Under the nose of a quadcopter hangs a receiver aerial in a stiff guide tube, 2 mm across and 97 mm long, and this part fixes it to the underside of a 2 mm plate that lies 126 mm above the ground. From the forward of two 3.2 mm screw holes, the second lies 8 mm aft and a 4.2 mm hole for the aerial's 1.2 mm lead 15 mm aft; the tube's upper end belongs 16.4 mm aft and 14.9 mm below the plate, and from there it runs down and aft, 23.5° from vertical. Tapping screws of 2.9 x 9.5 mm come from above, the aerial weighs half a gram but gets brushed by grass, and 60 are needed a year.

The slanting bore decides the process: drilled, it would need its own jig, while powder printing in PA12 makes it at no extra cost. Nylon also leaves the aerial's field alone.

The part is a flat fin 7 mm thick, which gives the 2.3 mm pilot holes more than 2 mm of wall on each side. They are 9 mm deep, for 7.5 mm of screw. The fin is shallow at the front, about 12 mm at the first screw, and deepens aft to 27 mm to follow the aerial.

The slanting bore is 2.2 mm, with 0.1 mm all round the tube for adhesive, and holds it over about 12 mm. If grass catches the aerial, that length takes the bending. From the plate a 3.2 mm bore runs 15 mm down to meet it, so the lead passes inside the fin from tube to plate and nothing hangs loose. The lower corners are rounded to 1.5 mm.

The part in build123d (millimetres):

```python
"""Aerial fin. z = 0 is the underside of the plate, y = 0 the middle of the fin; x runs aft, with the forward screw at x = -258.
ROD_TOP is the top of the slanting bore, with its height taken from the ground."""

from build123d import *

ON_FLOOR = (Align.CENTER, Align.CENTER, Align.MIN)
HANGING = (Align.CENTER, Align.CENTER, Align.MAX)
TAPPING_PILOT = 2.3
PILOT_DEPTH = 9
PLATE_T = 2
ARM_GAP = 15
Z_BOTTOM = 129
Z_ARM_DECK = Z_BOTTOM + PLATE_T + ARM_GAP
DAMPER_H = 18
Z_NOSE = Z_ARM_DECK - DAMPER_H - PLATE_T
FIN, FIN_T, FIN_SCREWS = [(-266, 0), (-237, 0), (-234, -24), (-238, -27), (-261, -10)], 7, (-258, -250)
ROD_TOP = (-242, 0, 112)
ROD_LEAN = 23.5
ROD_D = 2
ROD_PLACE = Pos(ROD_TOP) * Rot(0, 180 - ROD_LEAN, 0)

with BuildPart() as fin:
    with BuildSketch(Plane.XZ) as side:
        Polygon(*FIN, align=None)
        fillet(side.vertices().filter_by(lambda v: v.Y < -1), 1.5)
    extrude(amount=FIN_T / 2, both=True)
    with Locations(*[(x, 0) for x in FIN_SCREWS]):
        Cylinder(TAPPING_PILOT / 2, PILOT_DEPTH, align=HANGING, mode=Mode.SUBTRACT)
    with Locations(Pos(0, 0, -Z_NOSE) * ROD_PLACE):
        Cylinder(ROD_D / 2 + 0.1, 30, align=ON_FLOOR, mode=Mode.SUBTRACT)
    with Locations((ROD_TOP[0] - 0.5, 0, 0)):
        Cylinder(1.6, Z_NOSE - ROD_TOP[2] + 1, align=HANGING, mode=Mode.SUBTRACT)

result = fin.part
```
